- One of a pair that holds the hinge pin of a wheel module's suspension arm under a platform. Datum: the pin's axis; x points away from the cross beam, y up.
- Pin: 60 mm nominal, 59.75 actual. It must not turn or drift; a keeper plate does this with two M8 screws at (±32, −38).
- Welded to a cross beam whose face is at x = −160, and to the deck's underside at y = 77.
- The pair's inner faces stand 270 mm apart, with the arm's bushed knuckles between them.
- Load per piece: 18 kN upright at rest, up to 38 kN when the platform brakes hard sideways; 7 kN lengthwise.
- The module's wheels sweep a circle of 435 mm radius about an upright axis at x = 440, up to 105 mm below the pin.
- 96 a year.

Two weld faces and a swept circle draw most of this part. It is a 30 mm S355 plate, flame cut because the outline needs no accuracy; only the bore does.

The back runs 277 mm down the cross beam. The load's moment there is 38 × 0.16 = 6.1 kN m, which on a 30 x 277 mm section is about 16 MPa. The long back is therefore for stiffness and easy welding rather than strength. From its foot the lower edge slopes up to the nose, which keeps it clear of the turning wheels.

The 60 mm bore has a 1 mm lead-in at each mouth for pushing the pin in from the side. Pressure under the pin is about 38,000 / (60 × 28) = 23 MPa, so the fixed pin needs no bush here. Two M8 threads take the keeper. Each pair is welded on a common setting bar, since the bores must line up.

CAD program (build123d, mm):

```python
"""Hinge lug."""

from functools import cache
from build123d import *

HEIGHT = 500
PLATE = 12
UNDER = HEIGHT - PLATE
WELL = 600  # from a steering axis to the cross beam on either side of it
LEAD_IN = 1
PIN_D = 60
FORK_T = 30
BOSS_R = 60
KEEPER_SCREWS = [(-32, -38), (32, -38)]
TABLE_LOW = 296
TABLE_T = 30
TABLE_RECESS = 3
RING_H = 70
RING_LOW = TABLE_LOW + TABLE_T - TABLE_RECESS
ARM_T = 40
ARM_RECESS = 2
ARM_LOW = RING_LOW + RING_H - ARM_RECESS
HINGE_X = -440
HINGE_Z = ARM_LOW + ARM_T / 2
HINGE_LUG_DROP = 200
HIGH = (Align.CENTER, Align.CENTER, Align.MAX)


def outline(points, plane=Plane.XY, radius=0):
    with BuildSketch(plane) as sketch:
        with BuildLine():
            if radius:
                FilletPolyline(*points, radius=radius, close=True)
            else:
                Polyline(*points, close=True)
        make_face()
    return sketch.sketch


def holes(points, diameter, plane=Plane.XY, depth=None):
    """Through holes along the plane's normal, or as deep as given below the plane."""
    with Locations(plane), Locations(*points):
        if depth:
            Cylinder(diameter / 2, depth, align=HIGH, mode=Mode.SUBTRACT)
        else:
            Hole(diameter / 2)


def bore(diameter, half):
    """A seat through a plate of thickness 2 x half, with a lead-in at each mouth."""
    r, c = diameter / 2, LEAD_IN
    revolve(outline([(0, -half), (r + c, -half), (r, c - half), (r, half - c), (r + c, half), (0, half)], Plane.XZ), axis=Axis.Z, mode=Mode.SUBTRACT)


@cache
def make_hinge_lug():
    """About the hinge pin, with the cross beam at -x and the deck at +y."""
    back, top, front = -WELL - HINGE_X, UNDER - HINGE_Z, BOSS_R + 3
    with BuildPart() as part:
        extrude(outline([(back, top), (back, -HINGE_LUG_DROP), (back + FORK_T, -HINGE_LUG_DROP), (front, -front), (front, top)]), FORK_T / 2, both=True)
        bore(PIN_D, FORK_T / 2)
        holes(KEEPER_SCREWS, 8)
    return part.part


result = make_hinge_lug()
```
